- Clamps a pipette's volume screw without pushing it off centre. Locked, it holds against a stray twist of 150 N mm; freed, the screw turns and climbs through it.
- Screw: brass, 8.5 mm across, with a fine straight knurl, dry.
- Datum: the floor on which the part stands, in a bore of 15.6 mm. The floor is 2 mm thick, with a 10.5 mm hole and, across it, a slot 2.3 mm wide and 15.3 mm long. A wheel's hub, 10.3 mm across, turns in the hole up to 0.45 mm below the datum.
- Knob: a greased inner cone, 15° to the axis, 10.3 mm across at 7.2 mm height when locked. Sixty degrees of turn lifts it 0.33 mm and must free the screw. Its skirt, 12.8 mm inside, comes down to 1.9 mm.
- Locked and freed many times a day, for years.
- 30,000 a year.

A clamp that doesn't disturb the setting has to press evenly from all sides and must not turn with the knob. Four fingers on a ring do this. Acetal springs back after many closings and slides well on the knob's cone.

- **Fingers:** two crossed slits, 1.2 mm wide, free them over 6 mm. A 15° cone on their top 2.5 mm matches the knob. Lowering the knob 0.33 mm narrows the cone around them by 0.33 × tan 15° = 0.09 mm in radius.
- **Grip:** the top 2.5 mm is bored 8.46 mm, 0.04 mm under the screw. The fingers already touch when open, so there is no gap at the screw to close; the screw feels a light drag. Below, the bore widens to 9 mm at the foot.
- **Ring:** 15.2 mm across and 1.2 mm thick. It centres the collet in its bore and lies 0.7 mm under the knob's skirt.
- **Dogs:** two, 2.2 × 1.7 mm, in the floor's slot and outside the hub. A twist of 150 N mm gives 150 / 13.2 = 11 N on each, or 3 MPa in shear.

CAD program (build123d, mm):

```python
"""Lock collet. Four fingers on a ring, keyed by two dogs. They drag lightly on the screw until the knob closes them on its knurl."""

import math
from build123d import *

GATE_FLAT = 0.4  # keeps a gate's stub inside a flange's circle
SCREW_D = 8.5
CONE_R = 5.2
CONE_SLOPE = math.tan(math.radians(15))
COLLET_H = 7.2
COLLET_GRIP = 2.5
DOG_Y = 6.6
DOG_W = 2.2
DOG_T = 1.7
BASE = (Align.CENTER, Align.CENTER, Align.MIN)


def half_section(*points):
    """The face through (radius, z) points, to be revolved."""
    return Face(Wire.make_polygon([(r, 0, z) for r, z in points]))


grip_r, ring = SCREW_D / 2 - 0.02, 7.6
with BuildPart() as collet:
    revolve(half_section((grip_r + 0.25, 0), (ring, 0), (ring, 1.2), (CONE_R + 0.75, 1.2), (CONE_R + COLLET_GRIP * CONE_SLOPE, COLLET_H - COLLET_GRIP), (CONE_R, COLLET_H),
                         (grip_r, COLLET_H), (grip_r, COLLET_H - COLLET_GRIP)), Axis.Z)
    with Locations((0, 0, 1.2)):
        for angle in (45, -45):
            Box(16, 1.2, COLLET_H, rotation=(0, 0, angle), align=BASE, mode=Mode.SUBTRACT)
    with Locations((0, DOG_Y, -1.8), (0, -DOG_Y, -1.8)):
        Box(DOG_W, DOG_T, 1.8, align=BASE)
    split(bisect_by=Plane.YZ.offset(ring - GATE_FLAT), keep=Keep.BOTTOM)

result = collet.part
```
